Eight legs hold up the roller beds of a glass line's loading and unloading tables. Heights are from the floor, y from the line's middle.

- Foot: on a sill whose top is at 160 and reaches from y 908 to 988. The leg's axis is at y 955.
- Head: under a bearer 60 wide, whose underside is at 838.
- Worst load: a whole sheet of 215 kg, 2,110 N, on side rollers 65 outside the leg's axis.
- At one leg the control console stands on the bearer. Its neck, 32 in diameter, comes 8 down through the bearer on the leg's axis.
- That console's cable, 7.8 thick, arrives along the table at height 280 and has to rise hidden into the neck.
- 160 legs a year; they should be interchangeable.

A hollow leg serves as column and cable duct at once. Square S235 section 60 x 60 x 4 matches the bearer's width and stands within the sill's 80. Its inside of 52 leaves room for the console's neck. The length, 678, is the distance from sill to bearer.

A 25 mm hole at 280 above the floor lets the cable in. It goes through both walls that face along the line, so the leg can be set either way round. There it also lies about the middle of the section for the sideways bending that the side rollers cause, and costs little strength. With the whole sheet over one leg:

- compression: 2,110 / 655 = 3 N/mm2
- bending: 2,110 x 65 / 14,200 = 10 N/mm2

Seven legs don't need the hole, but one pattern for all eight saves sorting. The legs are sawn, drilled and deburred, and painted after welding. The cable turns upward over the rim of the hole that it enters, and the bare edge of a 4 mm wall could chafe it. So the holes are deburred inside and out, the inner rims through the leg's open foot, and after painting a rubber grommet for a 25 mm hole in a 4 mm wall is fitted where the cable enters. The other holes stay empty.

The model, in build123d:

```python
"""Table leg, drawn lying down: x runs up from its foot, which stands 160 above the floor, and z lies along the line."""

from build123d import *

SILL = (80, 80, 6)
LEG = (60, 60, 4)
SILL_Z = 120
DECK = SILL_Z + SILL[1] / 2  # top of sills and cross members
SHEET = 2
TABLE_TOP = 1020
TABLE_RAIL = (36, 120, 4)
TABLE_BED = TABLE_TOP - SHEET - TABLE_RAIL[1]  # the rails stand here
LEG_HOLE_Z = 120  # above the sill; the console's cable enters its leg here
Z = Vector(0, 0, 1)
ON_BASE = (Align.CENTER, Align.CENTER, Align.MIN)


def boss(d, points, way, length, mode=Mode.ADD):
    if points:
        with Locations(*[Plane(point, z_dir=way).location for point in points]):
            Cylinder(d / 2, length, align=ON_BASE, mode=mode)


def drill(d, points, way, depth):
    boss(d, points, way, depth, Mode.SUBTRACT)


def hollow_section(section, x):
    """A cold-formed hollow section along x."""
    width, height, wall = section
    with BuildSketch(Plane.YZ.offset(x[0])) as sketch:
        RectangleRounded(width, height, 2 * wall)
        RectangleRounded(width - 2 * wall, height - 2 * wall, wall, mode=Mode.SUBTRACT)
    extrude(sketch.sketch, amount=x[1] - x[0])


with BuildPart() as piece:
    hollow_section(LEG, (0, TABLE_BED - LEG[1] - DECK))
    drill(25, [(LEG_HOLE_Z, 0, -LEG[1] / 2)], Z, LEG[1])  # deburred inside and out; a rubber grommet lines the cable's entry

result = piece.part
```
